Under a quadcopter's frame, a ring must hold a diffuser dome from below and a pull-off hood from above. From the frame's underside (z = 0) and the upright axis: the frame is a 2 mm disc of 29.3 mm radius with four diagonal arms, about 26.5 mm wide where they leave it, and 2.2 mm holes at (±9, -22.4) and (±11, 21.5), with 1.2 mm ears of another part on top. The dome's rim, radius 27.6, sits at z = -5.45 at any angle; above it a collar of the same radius, 0.8 mm thick, rises to z = -2.65, with four barbs, 8 mm wide, that reach radius 28.1 and have flat undersides at z = -5.3. The hood's skirt has 31.35 mm inside radius from z = 0.4 to 4.45, with 6 mm beads at ±y to radius 30.65 at z = 1.2 to 1.5, and a tooth at +x that comes down to z = 2 and must never sit at -x. A motor plug, 7.2 x 1.8 mm, passes under each arm. A circuit board of 21.5 mm radius lies at z = -6 to -7. Pulling the hood takes about 14 N; 5,000 a year.

Two snap joints and four screws meet in this ring, so I mould it in polycarbonate, which keeps its shape under steady screw load. The band is about 1.2 mm thick. Its lower lip has 27.7 mm radius and catches the dome's barbs by 0.4 mm at any angle. An upstand, 1.9 mm high, centres the frame with 0.1 mm of play and opens for the arms.

Two barbs at ±y reach radius 31.25, so the hood's beads ride over 0.6 mm. Nine ribs at radius 31.2 keep the skirt round and centred. A lug at -x rises to 4.3 mm and meets the tooth of a reversed hood.

Bosses of 4.4 mm with 1.7 mm pilots take 2 x 10 thread-forming screws from above. They stand on ribs outside the board's edge. Notches 14 mm wide and 2.4 mm deep pass the motor plugs and let warm air out.

The part in FreeCAD (millimetres):

```python
"""Carrier."""

import math
import FreeCAD as App
import Part
from FreeCAD import Vector

ARM_ANGLES = (225, 135, 45, 315)  # rotors 1 to 4
SPINS = (1, -1, 1, -1)  # 1 is anticlockwise from above
Z_FRAME = 50  # height of the frame's underside over the floor; the part is drawn with that underside at z = 0
DRAFT = 0.6
M2_CLEAR = 2.2
M2_PILOT = 1.7
BOSS_D = 4.4
DECK_R = 29.3
BODY_SCREWS = [(-9, -22.4), (-11, 21.5), (9, -22.4), (11, 21.5)]  # unequal pairs clock the carrier and the part whose ears lie on the frame
RIM_WALL = 1.05
RIM_R = 32.4
CATCH_PLAY = 0.15
DETENT, DETENT_W, DETENT_RAMP, DETENT_Z = 0.6, 6, 30, 1.5  # the hood's two detents: depth, width, slope from upright, foot of the slope over the frame's underside
GUIDE_ANGLES, GUIDE_W, GUIDE_PLAY = (0, 16, 74, 106, 164, 196, 254, 286, 344), 1.4, 0.15  # ribs that centre the skirt and keep it round
LUG_W = 4  # baulks a hood that is put on back to front
HOOK_L = 2.8
BAND_R, BAND_H = 29.4, 6.5
CARRIER_R, CARRIER_WALL = 30.45, 1.2
UPSTAND_H, POST_H, ARM_NOTCH_W = 1.9, 4.3, 26.6
LEAD_NOTCH = (14, 2.4)  # passes a motor's plug, and lets the rotor draw air out of the dome
SPIN_ARROW, SPIN_ARROW_Z = (5, 2.6, 0.2), -4.3  # under each arm: the way that its propeller passes
STOP_ANGLES, STOP_R, CARRIER_RIB = (0, 180), 26.5, 1.4  # ribs that stop the dome's collar
POINT_COVER = (3.8, 1.8)  # round the points of the body screws
DOME_SIDE = ((27.6, 0), (27.2, -11.5), (25.3, -24.5), (21.5, -34), (14, -39.8), (0, -41.6))
Z_DOME = Z_FRAME - BAND_H + CARRIER_WALL - CATCH_PLAY
PLAY = 0.1
SKIRT_R = RIM_R - RIM_WALL
RIB_DEPTH = Z_FRAME - Z_DOME - HOOK_L - CATCH_PLAY
ORIGIN, Z_AXIS = Vector(0, 0, 0), Vector(0, 0, 1)


def polar(radius, angle, z=0, across=0):
    """A point at a radius and angle, moved across the radius to the left."""
    return App.Rotation(Z_AXIS, angle).multVec(Vector(radius, across, z))


def turned(shape, angle):
    """A copy turned about z."""
    return shape.rotated(ORIGIN, Z_AXIS, angle)


def outline(points):
    """A flat face through corner points, given as radius and height."""
    corners = [Vector(x, 0, z) for x, z in points]
    return Part.Face(Part.makePolygon(corners + corners[:1]))


def sector(face, width):
    """A section turned about z, between two parallel sides a width apart, centred on +x."""
    return turned(face.revolve(ORIGIN, Z_AXIS, 60), -30).common(Part.makeBox(50, width, 100, Vector(0, -width / 2, -50)))


BARB_R = SKIRT_R - PLAY
DETENT_RISE = (DETENT + PLAY) / math.tan(math.radians(DETENT_RAMP))
BARB_Z, BARB_W = DETENT_Z + DETENT_RISE * DETENT / (DETENT + PLAY) + 0.05, DETENT_W + 2  # the barb's crest, from the frame's underside
CARRIER_BORE = BAND_R - CARRIER_WALL + 0.05
RIB_ANGLES = [*STOP_ANGLES, *(math.degrees(math.atan2(y, x)) for x, y in BODY_SCREWS)]


def rib_reliefs():
    """The room under the carrier's ribs and through its lip: the dome's collar and barbs pass there at any angle."""
    relief = drafted(STOP_R, CARRIER_BORE + 0.06, -CARRIER_RIB / 2 - 0.15, CARRIER_RIB / 2 + 0.15, -RIB_DEPTH, -BAND_H - 1, -LEAN)
    return [turned(relief, angle) for angle in RIB_ANGLES]


LEAN = math.tan(math.radians(DRAFT))


def drafted(x0, x1, y0, y1, z0, z1, lean=LEAN):
    """A block with these sizes at z0 that narrows toward z1."""
    d = lean * abs(z1 - z0)
    ends = []
    for e, z in ((0, z0), (d, z1)):
        corners = [Vector(x0 + e, y0 + e, z), Vector(x1 - e, y0 + e, z), Vector(x1 - e, y1 - e, z), Vector(x0 + e, y1 - e, z)]
        ends.append(Part.makePolygon(corners + corners[:1]))
    return Part.makeLoft(ends, True, True)


lip, inner, seat, pilot = DOME_SIDE[0][0] + PLAY, CARRIER_BORE, CARRIER_WALL - BAND_H, DECK_R + PLAY
guide, crest = SKIRT_R - GUIDE_PLAY, BARB_Z
barb = outline([(pilot + 0.02, 0), (CARRIER_R, 0), (CARRIER_R, crest - DETENT_RISE), (BARB_R, crest), (BARB_R, crest + 0.15), (CARRIER_R - 0.1, POST_H), (pilot + 0.1, POST_H)])
rib = outline([(pilot + 0.02, -CARRIER_WALL), (guide - 0.02, -CARRIER_WALL), (guide, 0), (guide - 0.02, UPSTAND_H - 0.7), (CARRIER_R - 0.1, UPSTAND_H), (pilot + 0.1, UPSTAND_H)])
lug = outline([(pilot + 0.02, 0), (guide, 0), (guide - 0.05, POST_H), (pilot + 0.1, POST_H)])

carrier = outline([(lip + 0.4, -BAND_H), (BAND_R - 0.3, -BAND_H), (BAND_R - 0.05, 0.3 - BAND_H), (BAND_R + 0.03, -CARRIER_WALL), (CARRIER_R, -CARRIER_WALL),
                   (CARRIER_R, UPSTAND_H), (pilot + 0.05, UPSTAND_H), (pilot, 0), (inner + 0.06, 0), (inner, seat), (lip, seat), (lip, 0.6 - BAND_H)]).revolve(ORIGIN, Z_AXIS, 360)
posts = [turned(sector(barb, BARB_W), angle) for angle in (90, 270)]
posts += [turned(sector(rib, GUIDE_W), angle) for angle in GUIDE_ANGLES]
posts.append(turned(sector(lug, LUG_W), 180))
carrier = carrier.multiFuse(posts).removeSplitter()

# the upstand centres the frame and opens for its arms
arm_notch = Part.makeBox(12, ARM_NOTCH_W, POST_H, Vector(CARRIER_R - 6, -ARM_NOTCH_W / 2, 0))
carrier = carrier.cut([turned(arm_notch, angle) for angle in ARM_ANGLES])

# screw bosses on ribs
bosses = []
for x, y in BODY_SCREWS:
    bosses.append(Part.makeCone(BOSS_D / 2, BOSS_D / 2 + seat * LEAN, -seat, Vector(x, y, seat)))
    boss_rib = drafted(math.hypot(x, y), inner + 0.5, -CARRIER_RIB / 2, CARRIER_RIB / 2, seat, 0)
    bosses.append(turned(boss_rib, math.degrees(math.atan2(y, x))))
stop = drafted(STOP_R + 0.1, inner + 0.5, -CARRIER_RIB / 2, CARRIER_RIB / 2, seat, 0)
bosses += [turned(stop, angle) for angle in STOP_ANGLES]
carrier = carrier.multiFuse(bosses).removeSplitter()
carrier = carrier.cut(rib_reliefs())

covers = [Part.makeCylinder(POINT_COVER[0] / 2, POINT_COVER[1], Vector(x, y, seat - POINT_COVER[1])) for x, y in BODY_SCREWS]
carrier = carrier.multiFuse(covers).removeSplitter()
for x, y in BODY_SCREWS:
    carrier = carrier.cut(Part.makeCone(M2_PILOT / 2, M2_PILOT / 2 - 0.03, POINT_COVER[1], Vector(x, y, seat - POINT_COVER[1])))
    carrier = carrier.cut(Part.makeCone(M2_PILOT / 2 - 0.03, M2_PILOT / 2 + 0.03, -seat, Vector(x, y, seat)))
    carrier = carrier.cut(Part.makeCone(M2_PILOT / 2 - 0.1, M2_CLEAR / 2, 0.4, Vector(x, y, -0.4)))

# ways for the motor leads
lead_notch = Part.makeBox(6, LEAD_NOTCH[0], 2 * LEAD_NOTCH[1], Vector(BAND_R - 3, -LEAD_NOTCH[0] / 2, -LEAD_NOTCH[1]))
carrier = carrier.cut([turned(lead_notch, angle) for angle in ARM_ANGLES])

arrows = []
arrow_l = math.sqrt(SPIN_ARROW[0] ** 2 - (SPIN_ARROW[1] / 2) ** 2)
for angle, way in zip(ARM_ANGLES, SPINS):
    radius = BAND_R + SPIN_ARROW[2] / 2
    tip = polar(radius, angle, SPIN_ARROW_Z, -way * arrow_l * 2 / 3)
    low = polar(radius, angle, SPIN_ARROW_Z - SPIN_ARROW[1] / 2, way * arrow_l / 3)
    high = polar(radius, angle, SPIN_ARROW_Z + SPIN_ARROW[1] / 2, way * arrow_l / 3)
    arrows.append(Part.Face(Part.makePolygon([tip, low, high, tip])).extrude(polar(-CARRIER_WALL / 2, angle)))
carrier = carrier.multiFuse(arrows).removeSplitter()

result = carrier
Part.show(result)
```
